This piece joins the output of the arm's elbow joint to the hollow elbow that carries the forearm. It turns with the output and passes 200 N m peak. Rain must not get in. Heights are from the face of the joint's fixed housing, which is 120 mm across.

- Reducer output: 76 mm across, face at 21 mm, eight M5 threads on a 57 mm circle.
- Fixed parts around it: a 90 mm body up to 18 mm, and a 114 mm flange with screw heads up to 13 mm.
- Elbow: its face is at 24 mm and 120 mm across. It has a socket 104 mm in diameter, 18 mm deep, with six radial countersunk M6 holes 8.5 mm inside the face, at 45, 90, 135, 225, 270 and 315°.
- A wire tube, 16 mm outside and 14 mm inside, comes up the axis to 27.5 mm and must be held here. A cable runs through it.

Forty a year.

Everything here is concentric, so I turn it from 6061-T6, drill and tap it in a jig, and anodise it.

On the joint's side, a 2 mm deep recess centres it on the 76 mm output, and eight M5 screws pass through an 8 mm floor. A skirt 120 mm across reaches down over the reducer's fixed flange and its screw heads. It stops 1 mm above the housing and clears the flange by 1.1 mm all round, so it turns freely and sheds rain.

On the elbow's side, a spigot 17.5 mm long fills the 104 mm socket. Its wall is 7 mm thick, to give the six radial M6 screws enough thread. At 200 N m each carries 200/(6 × 0.052) = 641 N. A groove for a 2 mm O-ring lies between the shoulder and the screws, so water at the joint line stops there. The six screw holes lead into the hollow behind the O-ring, so their screws are set in sealant, under the heads and on the threads.

The middle has a bore for the wire tube with a 1.5 mm lip, against which the tube is glued. The lip's 14 mm eye lets the cable through.

CAD program (CadQuery, mm):

```python
"""Elbow flange."""

import math
import cadquery as cq

D = 120
SOCKET_L = 18
PORT_SCREW = 6
SCREW_IN = 8.5
SHOULDER = 24
FLOOR = 29
TUBE = (14, 16)
CORD = 2
FACE = 21
OUTPUT_D = 76
OUTPUT_PCD = 57
OUTPUT_SCREWS = 8
OUTPUT_SCREW = 5
LIP = 1.5
SKIRT_T = 1.9
SQUEEZE = 0.23
SEAL_FROM = 0.65
PORT_ANGLES = (45, 90, 135, 225, 270, 315)
ELBOW_SOCKET = 104
ELBOW_HOLLOW = 90
CLEAR = {3: 3.4, 4: 4.5, 5: 5.5, 6: 6.6, 8: 9.0, 10: 11.0}


def polar(r, angle, about=(0, 0)):
    return about[0] + r * math.cos(math.radians(angle)), about[1] + r * math.sin(math.radians(angle))


def ring_of(pcd, count, start=0):
    return [polar(pcd / 2, start + 360 * k / count) for k in range(count)]


def heading(a, b):
    return math.degrees(math.atan2(b[1] - a[1], b[0] - a[0]))


def half_section(*points):
    """Half of a round piece: corners (radius, z), or (radius, z, chamfer)."""
    path = []
    for before, here, after in zip((points[-1], *points), points, (*points[1:], points[0])):
        if len(here) == 2:
            path.append(here)
        else:
            path += [polar(here[2], heading(here, other), here) for other in (before, after)]
    return cq.Workplane("XZ").polyline(path).close()


def radial(d, z, angles=PORT_ANGLES):
    """Where the screws that hold a spigot in its socket, or other radial holes, enter a diameter d."""
    return [cq.Plane(origin=(*polar(d / 2, angle), z), xDir=(0, 0, 1), normal=(*polar(1, angle), 0)) for angle in angles]


def gland_depth():
    return round((1 - SQUEEZE) * CORD, 2)


def spigot(d, z):
    """The outside of a spigot for a socket d, from its shoulder at z, with the groove for its O-ring."""
    r, root, near = d / 2 - 0.03, d / 2 - gland_depth(), z + round(SEAL_FROM * CORD, 1)
    far = near + round(1.35 * CORD, 1)
    return [(r, z), (r, near), (root, near), (root, far), (r, far), (r, z + SOCKET_L - 0.5, 0.6)]


def output_holes():
    return ring_of(OUTPUT_PCD, OUTPUT_SCREWS, 180 / OUTPUT_SCREWS)


def skirt():
    """The inner side of an output flange: seat and lip for the wire tube, pilot on the reducer's output, and the skirt over the reducer's screws."""
    hem, inside = 1, D / 2 - SKIRT_T
    eye, seat = TUBE[0] / 2, TUBE[1] / 2 + 0.06
    return [(eye, FLOOR, 0.5), (eye, FLOOR - LIP), (seat, FLOOR - LIP), (seat, FACE, 0.3),
            (OUTPUT_D / 2 + 0.02, FACE), (OUTPUT_D / 2 + 0.02, FACE - 2, 0.3), (inside, FACE - 2), (inside, hem), (D / 2, hem, 0.4)]


socket = ELBOW_SOCKET
hollow = ELBOW_HOLLOW

end = SHOULDER + SOCKET_L - 0.5
flange = half_section(
    *skirt(), (D / 2, SHOULDER, 1.5), *spigot(socket, SHOULDER), (hollow / 2, end), (hollow / 2, FLOOR)
).revolve(360, (0, 0, 0), (0, 1, 0))
flange = flange.cut(
    cq.Workplane("XY", origin=(0, 0, FLOOR))
    .pushPoints(output_holes())
    .circle(CLEAR[OUTPUT_SCREW] / 2)
    .extrude(-(FLOOR - FACE))
)
for plane in radial(socket, SHOULDER + SCREW_IN):
    flange = flange.cut(cq.Workplane(plane).circle(PORT_SCREW / 2).extrude(-((socket - hollow) / 2 + 0.5)))

result = flange
```
